- Job: joins the upper and lower halves of an assist suit's upper arm, and lets the lower half turn 35° each way about the arm's length.
- Datum: the shoulder axis; distances run down the arm.
- Above: a flat bar, 7.5 mm thick and 28 wide, ends at 133. Two M5 screws cross its thickness at 112 and 126.
- Below: a housing with two flanged plastic bushes of 16 mm bore. Their outer flange faces lie at 137.1 and 229.1. The upper bush's mouth is rounded by 1 mm.
- Load: 45 N m of bending in the plane of the bar. The housing also hangs on the pin with up to 300 N.
- The arm is worn, so mass counts.
- Twenty a year.

The 16 mm bushes leave a slim journal for 45 N m, which calls for tempered 42CrMo4, turned and then milled at its head.

The head is a clevis, 24 mm across and 15 thick, with a 7.6 mm slot for the bar. The screws are 14 mm apart, so each takes 45 / 0.014 = 3.2 kN in shear; their holes are 5.1 mm to share it.

Under the head the journal stays solid for 6 mm, with a 1 mm fillet that fits the bush's rounded mouth. Bending there is 45 N m / 399 mm³ = 113 MPa before the notch, about twice that in the fillet. Below, a 13 mm bore saves mass, and 45 N m would still give only about 200 MPa.

A groove of 15.2 × 1.1 mm takes a standard circlip over a shim, which holds the housing on. The surface is blackened.

CAD program (CadQuery, mm):

```python
"""Twist pin."""

import cadquery as cq

RUN = 0.04
FLOAT = 0.1
LEAD_IN = 0.5
FITTED = 5.1  # hole for an M5 bolt that works in shear
LINK_T = 7.5
JOURNAL = 16
BUSH_T = 1
TWIST_BORE, TWIST_SOLID, TWIST_TIP, TWIST_SHIM = 13, 10, 2, (22, JOURNAL, 1)  # the bore's full width ends so far under the head, and the drill's point 3.9 nearer to it; the pin runs on so far past its circlip; DIN 988
CIRCLIP_GROOVE = (15.2, 1.1)
CIRCLIP_T = 1
PIN_FILLET = 1
BAR_L = 133
CLEVIS_SCREWS = (112, 126)
CLEVIS_D, CLEVIS_T, CLEVIS_Z = 24, 15, (104, 137)
HOUSING_L = 90


def journal(length, d=JOURNAL):
    """The step of a pin that carries a bushed bore of this length."""
    return d - RUN, length + 2 * (BUSH_T + FLOAT)


TWIST_END = -CLEVIS_Z[1] - journal(HOUSING_L)[1]  # the shim's upper face
CIRCLIP_Z = TWIST_END - TWIST_SHIM[2] - CIRCLIP_T
TWIST_HOLLOW = -CLEVIS_Z[1] - TWIST_SOLID - (CIRCLIP_Z - TWIST_TIP)


def twist_pin_blank():
    r, head_r, groove_r = (JOURNAL - RUN) / 2, CLEVIS_D / 2, CIRCLIP_GROOVE[0] / 2
    start, shoulder, top = CIRCLIP_Z - TWIST_TIP, -CLEVIS_Z[1], -CLEVIS_Z[0]
    return (
        cq.Workplane("XZ")
        .moveTo(0, start)
        .lineTo(r - LEAD_IN, start)
        .lineTo(r, start + LEAD_IN)
        .lineTo(r, CIRCLIP_Z)
        .lineTo(groove_r, CIRCLIP_Z)
        .lineTo(groove_r, CIRCLIP_Z + CIRCLIP_GROOVE[1])
        .lineTo(r, CIRCLIP_Z + CIRCLIP_GROOVE[1])
        .lineTo(r, shoulder - PIN_FILLET)
        .tangentArcPoint((r + PIN_FILLET, shoulder), relative=False)
        .lineTo(head_r, shoulder)
        .lineTo(head_r, top - LEAD_IN)
        .lineTo(head_r - LEAD_IN, top)
        .lineTo(0, top)
        .close()
        .revolve(360, (0, 0, 0), (0, 1, 0))
    )


def make_twist_pin():
    """Its clevis straddles the upper arm; z = 0 is the shoulder axis. Tempered steel: 45 N m gives 230 MPa in the fillet, and 200 where it is hollow."""
    top = CLEVIS_Z[0]
    flats = (
        cq.Workplane("XY", origin=(0, 0, -top))
        .rarray(CLEVIS_T + CLEVIS_D, 1, 2, 1)
        .rect(CLEVIS_D, CLEVIS_D)
        .extrude(-(BAR_L - top))
    )
    slot = (
        cq.Workplane("XY", origin=(0, 0, -top))
        .rect(LINK_T + FLOAT, 2 * CLEVIS_D)
        .extrude(-(BAR_L - top))
    )
    screws = (
        cq.Workplane("YZ")
        .pushPoints([(0, -z) for z in CLEVIS_SCREWS])
        .circle(FITTED / 2)
        .extrude(CLEVIS_D, both=True)
    )
    bore = (
        cq.Workplane("XZ", origin=(0, 0, CIRCLIP_Z - TWIST_TIP))
        .moveTo(0, 0)
        .lineTo(TWIST_BORE / 2, 0)
        .lineTo(TWIST_BORE / 2, TWIST_HOLLOW)
        .lineTo(0, TWIST_HOLLOW + 0.3 * TWIST_BORE)
        .close()
        .revolve(360, (0, 0, 0), (0, 1, 0))
    )
    return twist_pin_blank().cut(flats).cut(slot).cut(screws).cut(bore)


result = make_twist_pin()
```
